This insulating holder presses two brushes up against a live ring that turns with a welding table. Heights count from the steel cover it sits on, which is earthed, 3 mm thick, open to 132.5 mm in the middle, with three M6 screws on a 176 mm circle from 60°.

The ring is 116 mm across; its track is 37 mm up, its upper side 49. The brushes are half rings, 64 to 116 mm and 22 thick, backed by 12 mm springs 20 mm long when fitted, 32 N each. They slide on four shoulder screws, 6 x 40 with M5 ends, on a 90 mm circle at 45°, the undersides of whose heads are 7 mm below the track. 9 mm braids leave at ±90°, 23 mm up, for a terminal on two M5 screws at 84 mm off centre towards 0°, ±28. A 55 mm pipe passes through. The cover closes the machine's cradle from below, and the cradle tips up to 90° towards 0° and towards 180°. Brush dust must not collect in the machine. 200 a year; keep within 205 mm diameter.

Dust from the brushes conducts, so I give them a closed room that empties outside. The holder is a cup, 120 mm inside, which leaves 2 mm round the live ring; its rim ends 49 mm up, level with the ring's upper side, so the ring acts as the lid. The cup goes down through the cover, and two 16 mm holes in its floor let dust and warm air out.

Heights follow from the stack: 37 − 22 − 20 puts the spring seats 5 mm below the cover's face. The shoulder screws seat 5 mm deeper, which brings the undersides of their heads to 30 mm. The floor is 16 mm thick, for their threads.

A flange, 200 mm across and 20 thick, sits on the cover. Its M6 threads are blind, so no earthed screw shows inside. Slots 12 mm wide let the braids out, and a 64 mm bore clears the pipe. By themselves, these slots and the gap round the ring keep the room from being closed: below the ring each slot is open 12 x 22 mm, and round its braid about 200 mm² leads into the machine, as much as one dust hole; the 2 mm round the ring leave another 740 mm². So a flap of 1 mm neoprene, 30 mm wide and 37 high, is glued over each slot on the outside of the cup. It reaches from the rim into a groove round the cup, 5 mm wide with its floor 12 mm up, and so laps 3 mm below the slot's floor. It is slit down its middle to the slot's floor, and cut across the slot's width every 3 mm: only the fingers at the braid bend, and they shut again below it as it rises with the brush's wear. At worst four pairs bend and open 94 mm², of which the braid fills 64, so 30 mm² stays open instead of 200. A lip of 1 mm neoprene is glued onto the rim and lies over the flaps' top edges, 134 mm outside and 114 mm inside, in two halves that meet over the slots, so that the braids still go in from above: the ring bends it down as the cup goes on, and it then wipes the ring's edge and covers the slots' open tops. The holder is phenolic laminate, turned from rod, then slotted, drilled and tapped.

The model, in build123d:

```python
"""Brush plate. A cup that the live ring (the collector) closes, so the brushes have a room of their own; their dust and warm air leave through its floor, outside the cradle."""

from math import cos, radians, sin
from build123d import *

PITCH = {3: 0.5, 4: 0.7, 5: 0.8, 6: 1, 8: 1.25, 10: 1.5, 12: 1.75, 16: 2}
CORE = {4: 3.3, 5: 4.2, 6: 5, 8: 6.8, 10: 8.5, 12: 10.2, 16: 14}
RUN_OUT = 3  # pitches drilled below a blind thread
LEAD_IN = 1
EDGE = 0.5
BELLY_BOTTOM = -287
GASKET_SET = 1.25
COLLECTOR_T = 12
BRUSH_BORE = 64
BRUSH_T = 22
GUIDE = (6, 40)
GUIDE_THREAD = (5, 9.5)
GUIDE_SEAT = 5
GUIDE_PCD = 90
SPRING_FITTED = 20
BRUSH_PLATE_D, BRUSH_PLATE_T, BRUSH_PLATE_PCD, BRUSH_PLATE_THREAD = 200, 20, 176, 14.5
CUP_D = 132
CUP_BORE = 120
CUP_SINK = 5
CUP_FLOOR = 16
DUST_HOLE = 16
BRAID_WAY = (12, 15)
FLAP_WAY = (5, 12)  # a groove round the cup, in which the braids' flaps reach below their slots: width, floor
TERMINAL_X = 84
TERMINAL_SCREW_PITCH = 56
SERVICE_Z = BELLY_BOTTOM - GASKET_SET
SPRING_Z = SERVICE_Z - CUP_SINK
BRUSH_Z = SPRING_Z + SPRING_FITTED
TRACK_Z = BRUSH_Z + BRUSH_T


def polar(r, angle):
    return r * cos(radians(angle)), r * sin(radians(angle))


def circle_of(pcd, count, start=0):
    """The places of a hole circle."""
    return [polar(pcd / 2, start + k * 360 / count) for k in range(count)]


def outline(corners, plane=Plane.XY):
    """A sketch through corners (x, y), or (x, y, radius) where they are rounded."""
    if sum(a[0] * b[1] - b[0] * a[1] for a, b in zip(corners, [*corners[1:], corners[0]])) < 0:
        corners = corners[::-1]
    with BuildSketch(plane) as sketch:
        Polygon(*[p[:2] for p in corners], align=None)
        for x, y, radius in (p for p in corners if len(p) > 2):
            fillet(sketch.vertices().sort_by_distance((x, y, 0))[0], radius)
    return sketch.sketch


def chamfered(profile):
    """A turned profile of (diameter, z), or (diameter, z, chamfer), as plain (radius, z) corners."""
    corners, points = [Vector(p[0] / 2, p[1]) for p in profile], []
    for k, (p, corner) in enumerate(zip(profile, corners)):
        neighbours = (corners[k - 1], corners[(k + 1) % len(corners)])
        points += [corner + (n - corner).normalized() * p[2] for n in neighbours] if len(p) > 2 else [corner]
    return [(p.X, p.Y) for p in points]


def half_section(profile):
    """The sketch that is revolved about Z for a turned piece."""
    return outline(chamfered(profile), Plane.XZ)


def tapped(d, depth):
    """A blind thread at each current place."""
    CounterBoreHole(CORE[d] / 2, d / 2, depth, depth + RUN_OUT * PITCH[d])


MOTOR_THREAD = 12
CUP_TOP, CUP_BOTTOM = TRACK_Z + COLLECTOR_T - SERVICE_Z, -CUP_SINK - CUP_FLOOR
BRUSH_PLATE_PROFILE = [
    (BRUSH_BORE, CUP_BOTTOM, LEAD_IN), (CUP_D, CUP_BOTTOM, LEAD_IN), (CUP_D, 0), (BRUSH_PLATE_D, 0, EDGE), (BRUSH_PLATE_D, BRUSH_PLATE_T, LEAD_IN), (CUP_D + 2 * FLAP_WAY[0], BRUSH_PLATE_T),
    (CUP_D + 2 * FLAP_WAY[0], FLAP_WAY[1]), (CUP_D, FLAP_WAY[1]),
    (CUP_D, CUP_TOP, EDGE), (CUP_BORE, CUP_TOP, 2), (CUP_BORE, -CUP_SINK), (BRUSH_BORE, -CUP_SINK, 2)]
GUIDES = circle_of(GUIDE_PCD, 4, 45)
DUST_HOLES = circle_of(CUP_BORE - DUST_HOLE - 4, 2)  # on the sides to which the cradle tips
BRUSH_PLATE_HOLES = circle_of(BRUSH_PLATE_PCD, 3, 60)
TERMINAL_HOLES = [(TERMINAL_X, y * TERMINAL_SCREW_PITCH / 2) for y in (-1, 1)]

with BuildPart() as part:
    revolve(half_section(BRUSH_PLATE_PROFILE), Axis.Z)
    with Locations((0, 0, BRAID_WAY[1])):  # open above, so that the braids drop in; neoprene flaps and a lip on the rim close the slots
        Box(BRAID_WAY[0], 2 * BRUSH_PLATE_D, CUP_TOP, align=(Align.CENTER, Align.CENTER, Align.MIN), mode=Mode.SUBTRACT)
    with Locations(*DUST_HOLES):
        Hole(DUST_HOLE / 2)
    with Locations((0, 0, -CUP_SINK)), Locations(*GUIDES):
        CounterBoreHole(GUIDE_THREAD[0] / 2, GUIDE[0] / 2, GUIDE_SEAT)
    with Locations((0, 0, BRUSH_PLATE_T)), Locations(*TERMINAL_HOLES):
        tapped(5, MOTOR_THREAD)
    with Locations(*[Location(p, (180, 0, 0)) for p in BRUSH_PLATE_HOLES]):  # blind, so that no earthed screw shows inside
        tapped(6, BRUSH_PLATE_THREAD)

result = part.part
```
